Two of these wheels drive a 0.7 kg toy robot over indoor floors at about 130 rpm. Each sits on a knurled 3 mm steel axle that passes right through it and brings up to 40 mN m. A soft tyre, 7 mm wide with a free bore of 29.3 mm, is stretched over it. Along the axle there are 9.2 mm between the gearbox's face and a boss in the housing, and the wheel must turn freely between them. When the robot rears up against a wall, the two wheels carry all of its 7 N. With two in each robot, the yearly need is 120,000.

The hard point is the hub: 40 mN m at a radius of 1.5 mm is 27 N round the knurl, with no key. I press the wheel on, with a 2.92 mm bore. That stretches the bore by 0.08 / 3 = 2.7%, which acetal stands and ABS would not.

The hub is 8.4 mm long, nearly all of the 9.2 mm on offer, for grip and to keep the wheel true. It is 6.5 mm across. A middle web and a rim, both 1.3 mm thick, join it to a 30 mm seat, which stretches the tyre by 0.7 mm so that it grips without glue.

The section is the same on both sides of the web. The mould parts in the middle of the rim, and the rim falls 0.1 mm in radius toward each face as draft. The wheel can go on either way round.

CAD program (build123d, mm):

```python
"""Drive wheel."""

from build123d import *

AXLE_D = 3
PRESS = 0.08
TYRE_WIDTH = 7
RIM_D, WHEEL_HUB = 30, (6.5, 8.4)


def turned(profile, x=0, y=0):
    """A profile of (radius, z) revolved about an upright axis."""
    section = Face(Wire.make_polygon([(0.6 * r, 0.8 * r, z) for r, z in profile]))
    return Pos(x, y) * Solid.revolve(section, 360, Axis.Z)


def spoked(bore, hub, rim, width, hub_width, wall):
    """The section of a wheel with a middle web, drafted to both sides."""
    half = [(bore / 2, hub_width / 2 - 0.3), (bore / 2 + 0.3, hub_width / 2), (hub / 2, hub_width / 2), (hub / 2 + 0.1, wall / 2), (rim / 2 - wall - 0.1, wall / 2),
            (rim / 2 - wall, width / 2), (rim / 2 - 0.1, width / 2)]
    return [*half, (rim / 2, 0), *((r, -z) for r, z in reversed(half))]


with BuildPart() as wheel:
    add(turned(spoked(AXLE_D - PRESS, WHEEL_HUB[0], RIM_D, TYRE_WIDTH, WHEEL_HUB[1], 1.3)))

result = wheel.part
```
